Design the cushion that ends the forward roll of a hinged prosthetic ankle. A flat steel nose on the ankle comes down on it at each step.

Datum: the hinge axis.

- Nose at rest: level underside 2 mm below the hinge, from 13 to 38 mm ahead, about 25 mm wide with a round front.
- At rest a heel spring presses the nose down with 11 N m. The ankle must stand level without rattle.
- At 6 degrees of turn the pad must carry 130 N m, every step; 306 N m once in a test.
- Bed: a wooden slope, 8.5 mm below the hinge at 12.7 mm ahead, falling forwards at 15 degrees.
- Side walls: an egg-shaped well, 49 mm wide at 12.7 mm ahead, closing in a round end at 42.7 mm. It is a right foot, and the egg's middle line turns to the big toe's side: by 1 mm at 12.7 mm ahead, by 3 mm at the end.
- Behind the pad: the hinge's fixed steel cradle, which reaches 12.5 mm ahead.
- Rain, mud and sweat. A clinic must be able to renew it.
- Yearly need: 3,000.

130 N m at about 27 mm is 4.8 kN. The nose offers some 550 mm², so the pad sees 9 MPa on average. That suits a solid polyurethane rubber of 90 Shore A, pressed in a two-part mould and glued to the wood.

The nose's tip sinks further than its root, so the pad should thicken forwards, and the sloping bed gives that. With the top level at 2.5 mm below the hinge, the pad is 6 mm thick at the rear and about 13 mm under the tip. At 6 degrees the squeeze is 14% and 27%.

The flat top lies 0.5 mm clear of the resting nose. Domed studs, 4.4 mm across and 1.7 mm high, bridge that gap. The heel spring squeezes those under the nose by 1.2 mm, and there the ankle stands level. The outline follows the well with 0.15 mm of play.

CAD program (build123d, mm):

```python
"""Stop pad. The front stop: solid polyurethane in the skin's colour, with studs that take up the play. It thickens as the nose's travel grows."""

import math
from build123d import *

LARGE, SMALL = 25, 22
LAST_DROP = {LARGE: 0, SMALL: 3}  # the graded last hangs lower on the hinge, which keeps the sole's depth under the bolts
HEEL_END = -70
RIM_Z = 13
MOUTH = {  # the egg-shaped mouth of the well, on the last: x of its middle, length, width, taper to the heel, turn of its front to the big toe's side
    LARGE: (-8, 102, 52, 0.1, 3),
    SMALL: (-6, 105, 54, 0.14, 2),
}
WELL_DRAFT = 1
FLOOR_SLOPE = 15
POCKET_Z = -24.5
PAD_X, PAD_Z, PAD_PLAY = 12.7, -2.5, 0.15
STUD_D, STUD_H = 4.4, 1.7  # the bumper's preload, about 11 N m, squeezes the studs under the nose by 1.2, and there it stands level
STUDS = [(21.5, 17), (29.5, 14), (21, 10), (29, 7.5)]  # on the last, each on both sides of the middle line
FRONT_STUDS = [(34.5, 0), (37.5, 10.5)]  # the pad is longer on the big toe's side
KEEL_PAD_Z = -8.5


def on_last(size, x, y, z):
    """Where a point of the last lies in a foot of that size."""
    return Vector(x, y, z) * (size / LARGE) - Vector(0, 0, LAST_DROP[size])


def mouth_point(size, angle, grown=0):
    """A point of the well's mouth on the last; the angle counts from the toes."""
    middle, length, width, taper, skew = MOUTH[size]
    c, s = math.cos(math.radians(angle)), math.sin(math.radians(angle))
    return middle + (length / 2 + grown) * c, (width / 2 + grown) * s * (1 + taper * c) + skew * ((1 + c) / 2) ** 3


def closed_curve(points):
    return Wire([Edge.make_spline(list(points), periodic=True, parameters=list(range(len(points) + 1)))])


def tan(degrees):
    return math.tan(math.radians(degrees))


def well_walls(size, grown=0):
    """The mouth, sunk with draft."""
    return Solid.make_loft([closed_curve([on_last(size, *mouth_point(size, angle, grown + (z - RIM_Z) * tan(WELL_DRAFT)), z) for angle in range(180, 540, 10)])
                            for z in (RIM_Z + 5, POCKET_Z - 5)])


def keel_top(x):
    """The height of the keel ahead of the seat."""
    return KEEL_PAD_Z - (x - PAD_X) * tan(FLOOR_SLOPE)


size = LARGE

walls, ball = well_walls(size, -PAD_PLAY), (STUD_D**2 / 4 + STUD_H**2) / (2 * STUD_H)
studs = [on_last(size, x, y, 0) for x, y in [*FRONT_STUDS, *STUDS, *((x, -y) for x, y in STUDS)]]
with BuildPart() as pad:
    with BuildSketch(Plane.XZ):
        Polygon((PAD_X, PAD_Z), (PAD_X, keel_top(PAD_X)), (-HEEL_END, keel_top(-HEEL_END)), (-HEEL_END, PAD_Z), align=None)
    extrude(amount=-HEEL_END, both=True)
    add(walls, mode=Mode.INTERSECT)
    with Locations(*[(stud.X, stud.Y, PAD_Z + STUD_H - ball) for stud in studs]):
        Sphere(ball, rotation=(0, 90, 0))

result = pad.part
```
